Each driven wheel of a 300 kg field tractor turns on its own half axle. Positions are measured outward from the machine's mid-plane.
- Two bearings with 31.75 mm bores: inner rings from 19.8 to 57.9 and from 232.1 to 270.2, locked by grub screws.
- A gearbox with a hollow shaft, bore 31.75 with a 10 mm keyway, from 84 to 210. It drives with up to 240 N m, either way.
- The wheel hub, same bore and keyway, from 270.2 to 365. A washer and an M12 bolt at the axle's end must hold it against the bearing.
- Wheel centre at 402, carrying 1.1 kN standing and more over ruts.
- The opposite axle begins beyond the mid-plane, so stay outside 5.
- It must slide in from outside, through the gearbox into the inner bearing.
- Wet soil outside, dry inside. 80 a year.

Every bore on this axle is 31.75 mm and it has to slide through them all, so a plain bar without shoulders is right. Ground C45 shafting comes at that size. I saw it to 347 mm and chamfer the ends 0.6 mm, with no turning along its length.

The worst bending is at the outer bearing: 1.1 kN × 154 mm = 170 N m, or 54 MPa. Three times that over a rut is still about 160 MPa. Torsion adds 38 MPa.

Two keyseats, 10 wide, 5 deep and 63.2 long, lie in line, at 178.5 for the gearbox and 320 for the hub. A 63 mm key bears with about 95 MPa at 240 N m. The outer end stops at 365, flush with the hub's bore, and has an M12 thread with 20 mm of full depth for the bolt and washer. The washer seats on the axle's end, so tightening it doesn't squeeze the hub. With the bolt tight, push the axle in until the hub meets the outer bearing, and only then lock the bearings' grub screws.

The model, in CadQuery:

```python
"""Axle."""

import math
import cadquery as cq

SHAFT_D, SHAFT_CHAMFER = 31.75, 0.6  # 1 1/4 inch ground shafting
KEY_W = 10
KEY_H = 8
KEY_DEPTH = 5
AXLE_KEY_L = 63
KEY_PLAY = 0.2
HUB_KEY_X = 320
AXLE_FROM = 18
AXLE_END = 365
END_THREAD = 20
TRAVEL_X = 140
HOLLOW_ENDS = (-56, 70)


def tan(angle):
    return math.tan(math.radians(angle))


AXLE_KEY_X = (TRAVEL_X + HOLLOW_ENDS[1] - AXLE_KEY_L / 2, HUB_KEY_X)
AXLE_KEYSEATS = [(x, AXLE_KEY_L + KEY_PLAY) for x in AXLE_KEY_X]


def blind_thread(d, pitch, length):
    """A tapped hole along -z: the tap runs two pitches past the full thread, and the drill two more."""
    core, tap = (d - pitch) / 2, length + 2 * pitch
    drill = tap + 2 * pitch
    return (
        cq.Workplane("XZ")
        .polyline([(0, 0), (d / 2, 0), (d / 2, -tap), (core, -tap), (core, -drill), (0, -drill - core * tan(31))])
        .close()
        .revolve(360, (0, 0, 0), (0, 1, 0))
    )


def keyed_shaft(start, end, keys):
    """Shafting along z with keyseats on its +x side."""
    shaft = (
        cq.Workplane("XY", origin=(0, 0, start))
        .circle(SHAFT_D / 2)
        .extrude(end - start)
        .faces("|Z")
        .edges()
        .chamfer(SHAFT_CHAMFER)
    )
    for middle, length in keys:
        keyseat = (
            cq.Workplane("YZ", origin=(SHAFT_D / 2 - KEY_DEPTH, 0, middle))
            .slot2D(length, KEY_W, 90)
            .extrude(KEY_H)
        )
        shaft = shaft.cut(keyseat)
    return shaft


axle = keyed_shaft(AXLE_FROM, AXLE_END, AXLE_KEYSEATS).cut(
    blind_thread(12, 1.75, END_THREAD).translate((0, 0, AXLE_END))
)

result = axle
```
